The rocking arm of an exercise machine has a handlebar that comes off for packing. This part stands on the arm's pivot hub and carries the handlebar.

Heights are from the pivot's axis.
- Hub: steel tube, 28 mm outside, lying across the machine.
- Handlebar: steel tube, 32 mm outside and 29 mm inside. Its lower end is at 40 mm, and it starts to bend at 150 mm.
- Two M8 carriage bolts, at 61 and 91 mm, run from back to front. Behind, the handlebar has 11.5 mm round holes, which let the bolts' 8 mm square necks through; the squares end 12 mm from the tube's axis. In front its holes are 8.5 mm.
- Load: 300 N forwards or backwards, 476 mm up and 134 mm to one side.
- The shop has lathes but can't swage tube ends.
- 40,000 needed a year.

The handlebar has to slide over something and end flush. Swaging would be the usual way, but it isn't available, so I start from 32 x 4 mild steel tube and turn the upper part down to 28.7 mm. That leaves 0.3 mm of play in the handlebar, and a shoulder at 40 mm for it to sit on.

The thick wall is there for the turning: 2.35 mm remains. At the lower bolt hole, if the neck took the whole 125 N m, its net section of about 700 mm³ would see 177 MPa in bending and 16 in twist, below the 235 MPa yield.

The rear holes are punched 8.5 mm square. The bolts' necks pass the handlebar's round holes and lock here, so the nuts can be tightened from the front alone.

The spigot ends at 108 mm, 17 mm past the upper bolt and well below the bend. The foot is notched to the 28 mm hub and welded to it.

The model, in OpenSCAD:

```openscad
// Arm neck.

$fn = 96;

bolt_hole = 8.5;
hub_d = 28;
handle_d = 32;
neck_d = 28.7;
neck_wall = 4;
neck_from = 4;
neck_seam = 40;
neck_top = 108;
handle_bolts = [61, 91];

eps = 0.01;

// turned down to enter the handlebar, as the shop doesn't swage
module neck() {
    difference() {
        translate([0, 0, neck_from]) {
            cylinder(d = handle_d, h = neck_seam - neck_from);
            cylinder(d = neck_d, h = neck_top - neck_from);
        }
        translate([0, 0, neck_from - eps])
            cylinder(d = handle_d - 2 * neck_wall, h = neck_top - neck_from + 2 * eps);
    }
}

// The seat that a tube's end gets for a tube along y
module notch() {
    rotate([90, 0, 0])
        cylinder(d = hub_d, h = 2 * handle_d, center = true);
}

// Bolt holes: round on the +x side, square on the -x side
module bolts() {
    for (z = handle_bolts)
        translate([0, 0, z]) {
            rotate([0, 90, 0])
                cylinder(d = bolt_hole, h = handle_d / 2);
            translate([-handle_d / 2, -bolt_hole / 2, -bolt_hole / 2])
                cube([handle_d / 2, bolt_hole, bolt_hole]);
        }
}

difference() {
    neck();
    notch();
    bolts();
}
```
